Four rubber keys on the back of an outdoor robot are one silicone mat, and this part holds the mat from behind so that no water gets past its edge. The mat's flange is 72 by 15.2 mm and 1.5 mm thick, and lies against the front wall of a polycarbonate housing whose cavity is 72.3 by 15.5 mm there; four plungers, up to 5.6 mm across and 19 mm apart along the middle, reach back to switches 14.9 mm behind that wall. Fingers may press with 20 N, and the keys must still move freely. One goes into each of 20,000 robots a year.

The seal is the mat's edge, so that is all the frame should press. Its face sits 1.2 mm behind the housing's front wall, which squeezes the 1.5 mm flange by 0.3 mm, a fifth. Inside a border about 1.3 mm wide the face is sunk by 0.8 mm, so the mat is free round the keys.

There is no room for screws beside the mat. The frame is therefore glued in, with a gap of 0.14 mm all round. It is moulded in polycarbonate like the housing, so both expand alike and one glue suits them. At 3.6 mm thick it gives the glue about 600 mm² of wall, and stays 10 mm clear of the switches. The squeezed edge pushes back harder than a finger: silicone of about 2.5 MPa, squeezed by a fifth over some 215 mm², gives roughly 110 N. With the finger's 20 N that is 0.2 MPa on the glue, which is little. But no step in the housing sets the 1.2 mm, so a fixture must hold the frame at that depth, against the mat's push, until the glue has set; otherwise the mat lifts it and the seal is lost.

Four holes of 7.6 mm leave each plunger about 1 mm all round, so a key pressed off-centre doesn't rub.

The part in build123d (millimetres):

```python
"""Key frame."""

import math
from functools import cache
from build123d import *

DRAFT = 1.0
KEYPAD_W = 76
KEYPAD_TOP = 184


def tan(angle):
    return math.tan(math.radians(angle))


def outline(corners):
    """A closed outline through corners (u, v) or (u, v, radius)."""
    edges, ends, count = [], [], len(corners)
    for i, corner in enumerate(corners):
        here = Vector(*corner[:2])
        back, on = ((Vector(*corners[k % count][:2]) - here).normalized() for k in (i - 1, i + 1))
        radius = corner[2] if len(corner) > 2 else 0
        half = math.acos(max(-1, min(1, back.dot(on)))) / 2
        if radius > 0 and half < 1.56:
            reach = radius / math.tan(half)
            ends.append((here + back * reach, here + (back + on).normalized() * radius * (1 / math.sin(half) - 1), here + on * reach))
        else:
            ends.append((here, None, here))
    for (start, middle, end), following in zip(ends, ends[1:] + ends[:1]):
        if middle is not None:
            edges.append(Edge.make_three_point_arc(start, middle, end))
        if (following[0] - end).length > 1e-6:
            edges.append(Edge.make_line(end, following[0]))
    return Wire(edges)


def grown(corners, by):
    """The same corners with every side moved outward."""
    count, out = len(corners), []
    turn = math.copysign(1, sum(a[0] * b[1] - a[1] * b[0] for a, b in zip(corners, corners[1:] + corners[:1])))
    for i, corner in enumerate(corners):
        here = Vector(*corner[:2])
        a, b = (here - Vector(*corners[i - 1][:2])).normalized(), (Vector(*corners[(i + 1) % count][:2]) - here).normalized()
        spot = here + Vector(a.Y + b.Y, -a.X - b.X) * (turn * by / (1 + a.dot(b)))
        radius = corner[2] if len(corner) > 2 else 0
        out.append((spot.X, spot.Y, max(radius + by * math.copysign(1, turn * a.cross(b).Z), 0.3) if radius else 0))
    return out


def oblong(w, h, r=0, u=0, v=0):
    return [(u + a * w / 2, v + b * h / 2, r) for a, b in ((-1, -1), (1, -1), (1, 1), (-1, 1))]


def prism(corners, start, end, draft=0.0, plane=Plane.XY):
    """The outline at start, drawn to end along the plane's normal; it narrows on the way by the draft."""
    first = plane.offset(start) * outline(corners)
    if not draft:
        return Solid.extrude(Face(first), plane.z_dir * (end - start))
    return Solid.make_loft([first, plane.offset(end) * outline(grown(corners, -abs(end - start) * tan(draft)))], ruled=True)


def post(d, start, end, draft=0.0, at=(0, 0), plane=Plane.XY):
    """A round post of diameter d at start, which narrows toward end by the draft."""
    base = Plane(plane.from_local_coords((at[0], at[1], start)), x_dir=plane.x_dir, z_dir=plane.z_dir * math.copysign(1, end - start))
    length = abs(end - start)
    return Solid.make_cone(d / 2, d / 2 - length * tan(draft), length, base) if draft else Solid.make_cylinder(d / 2, length, base)


def block(x0, x1, y0, y1, z0, z1):
    return Solid.make_box(x1 - x0, y1 - y0, z1 - z0, Plane((x0, y0, z0)))


def join(shapes):
    add(shapes, clean=False)


def cut(shapes):
    add(shapes, clean=False, mode=Mode.SUBTRACT)


def trim(shape):
    add(shape, clean=False, mode=Mode.INTERSECT)


KEYPAD_RIM = 76.6
MAT_T = 1.5
MAT_SQUEEZE = 0.3
KEY_PITCH = 19
KEY_Z = 174.5
KEY_FACE = 99.5
KEYPAD_LOW = 164.4
LAMP_HOOD = 88.8


def keypad_body(inset):
    """A deep hood for the keys, and over it a shallow one for the lamps."""
    w, top, front = KEYPAD_W / 2 + 0.4 - inset, KEYPAD_TOP + 0.4 - inset, KEY_FACE + (0 if inset else 2.2)
    keys = Solid.make_loft([Plane.YZ.offset(x) * outline([(lean - w, low), (w - lean, low), (w - lean, top - lean, 4.5 - inset), (lean - w, top - lean, 4.5 - inset)])
                            for x, lean, low in ((KEYPAD_RIM, 0, KEYPAD_LOW + inset), (front, 0.45, KEYPAD_LOW + (inset + 0.45 if inset else -0.35)))], ruled=True)
    lamps = prism(oblong(KEYPAD_W - 2 - 2 * inset, 29.4 - 2 * inset, 4.5 - inset, 0, 186.7), KEYPAD_RIM, LAMP_HOOD - inset, DRAFT, Plane.YZ)
    return [keys, lamps]


@cache
def make_key_frame():
    """Bonded into the housing; its rim squeezes the mat's edge by a fifth.
    The origin is the robot's: the inside of the housing's front wall is at x = 99.5, x grows outward through it, and z is up."""
    face = KEY_FACE - MAT_T + MAT_SQUEEZE
    with BuildPart() as frame:
        join(keypad_body(1.94)[0])
        trim(block(face - 3.6, face, -50, 50, 150, 200))
        cut(prism(oblong(69.4, 12.6, 1.6, 0, KEY_Z - 0.1), face, face - 0.8, 3, Plane.YZ))
        cut([post(7.6, face - 4, face, DRAFT, ((k - 1.5) * KEY_PITCH, KEY_Z), Plane.YZ) for k in range(4)])
    return frame.part


result = make_key_frame()
```
